Please design the part that keeps a ball bearing in its seat in an aluminium wall inside a robot's forearm. The bearing locates a drive tube endwise.

The bearing is 35 × 62 × 14 and its outer ring stands 0.2 mm proud of the machined face round it. That face is a Ø92 recess with four M5 threads on a 78 mm circle, at 45° to the upright. A pulley's hub, Ø48, turns on the same axis and starts right at the bearing. The cap may touch only the outer ring.

Endwise force is small; allow 200 N. The place is dry, behind a closed hatch. One goes into each robot, so 1,500 a year.

A flat ring is enough. I laser cut it from 3 mm S355, tumble off the burr, since a loose burr next to a bearing is a risk, and blacken it.

The bore is 55 mm. That overlaps the outer ring by 3.5 mm all round and leaves the same gap to the turning hub. The outside is 90 mm, which drops into the recess with 1 mm to spare and leaves about 3 mm of metal outside the four 5.5 mm screw holes.

Because the bearing stands 0.2 mm proud, the screws pull the ring down onto it first. The thin steel then bends slightly, until its rim meets the wall, and stays sprung against the outer ring, so no shims are needed.

CAD program (FreeCAD, mm):

```python
"""Tube bearing cap."""

import math
import FreeCAD as App
import Part
from FreeCAD import Vector

CLEARANCE = {3: 3.4, 4: 4.5, 5: 5.5, 6: 6.6, 8: 9, 10: 11, 12: 13.5, 16: 17.5, 20: 22}


def polar(r, angle):
    return r * math.cos(math.radians(angle)), r * math.sin(math.radians(angle))


def ring(d, count, start=None):
    return [polar(d / 2, (180 / count if start is None else start) + 360 * k / count) for k in range(count)]


TUBE_CAP = (55, 90, 3)
TUBE_CAP_SCREWS = ring(78, 4, 45)


bore, d, thick = TUBE_CAP
cap = Part.makeCylinder(d / 2, thick)
cap = cap.cut(Part.makeCylinder(bore / 2, thick))
for x, y in TUBE_CAP_SCREWS:
    cap = cap.cut(Part.makeCylinder(CLEARANCE[5] / 2, thick, Vector(x, y, 0)))

result = cap
Part.show(result)
```
